- Carries the two lower contact tips of a sheet-metal clamp.
- Datum: the lever's pivot axis; x toward the tips. The jaw mounts on the flat underside of the lever's arm, 25.5 mm below the pivot.
- Lever arm: 9.8 mm wide, ending at x = 25, with blind M4 holes at x = 11 and 21, tapped 6.5 mm deep. Screws are M4 × 12.
- Tips: M6 set screws at x = 35, 7.5 mm either side of the middle, each locked by a nut 10 mm across flats on the upper face.
- Load: up to 1,400 N, shared by the tips, pushing the jaw away from the lever.
- Motion: opens by 66°. The part nearest the pivot then enters a 10 mm wide slot in the clamp's head, whose lowest point is 29.5 mm below the pivot.
- Knocks from sheet edges, press oil.
- 1,200 needed yearly.

The jaw is a T. Its stem is 9.8 mm wide, like the lever, so it can follow the lever into the 10 mm slot. Its crossbar, 26 mm wide and 12.5 mm long, holds the tips and gives their nuts a seat. The crossbar begins far enough out to stay below the head when the jaw is open.

The weakest section is at the outer screw hole, 14 mm from the tips, where 5.5 mm of width remains. With 7 mm of thickness the stress is 1,400 × 14 / (5.5 × 7² / 6) = 436 MPa. Plain carbon steel could yield there, so I use 42CrMo4, quenched and tempered to 36 HRC.

The load pries the jaw off the lever about its inner end, which puts about 2.5 kN on the outer M4 screw. Through 7 mm of jaw, a 12 mm screw reaches 5 mm into the thread and does not bottom.

Outline and holes are milled from one side, and the spare stock is faced off the other.

CAD program (CadQuery, mm):

```python
"""Moving jaw. The lever's pivot axis lies along y at x = 8, z = 29.5; z points up, toward the lever."""

import cadquery as cq

SIDES = (1, -1)
M4_CLEAR = 4.3
LEVER_T = 9.8
ARM_Z = (4, 14)
ARM_SCREWS = (19, 29)
TIP_X = 43
TIP_Y = 7.5
JAW_W, JAW_END, CARRIER_T, CARRIER_X, CARRIER_CROSS = 26, 48.5, 7, 14.5, 36

BOTTOM = ARM_Z[0] - CARRIER_T

arm = cq.Workplane("XY", origin=(CARRIER_X, 0, BOTTOM)).box(
    CARRIER_CROSS - CARRIER_X, LEVER_T, CARRIER_T, centered=(False, True, False)
)

# Crosspiece, with its outer corners rounded
jaw = (
    cq.Workplane("XY", origin=(CARRIER_CROSS, 0, BOTTOM))
    .box(JAW_END - CARRIER_CROSS, JAW_W, CARRIER_T, centered=(False, True, False))
    .edges("|Z and <X")
    .fillet(3)
    .edges("|Z and >X")
    .fillet(1)
)

# Inner corners where the arm meets the crosspiece
jaw = (
    jaw.union(arm)
    .edges("|Z")
    .edges(
        cq.selectors.BoxSelector(
            (CARRIER_CROSS - 1, -JAW_W / 4, BOTTOM),
            (CARRIER_CROSS + 1, JAW_W / 4, ARM_Z[0]),
        )
    )
    .fillet(4)
)

jaw = (
    jaw.faces(">Z")
    .workplane(origin=(0, 0, 0))
    .pushPoints([(x, 0) for x in ARM_SCREWS])
    .hole(M4_CLEAR)
    .faces(">Z")
    .workplane(origin=(0, 0, 0))
    .pushPoints([(TIP_X, s * TIP_Y) for s in SIDES])
    .hole(6)  # M6
)

result = jaw
```
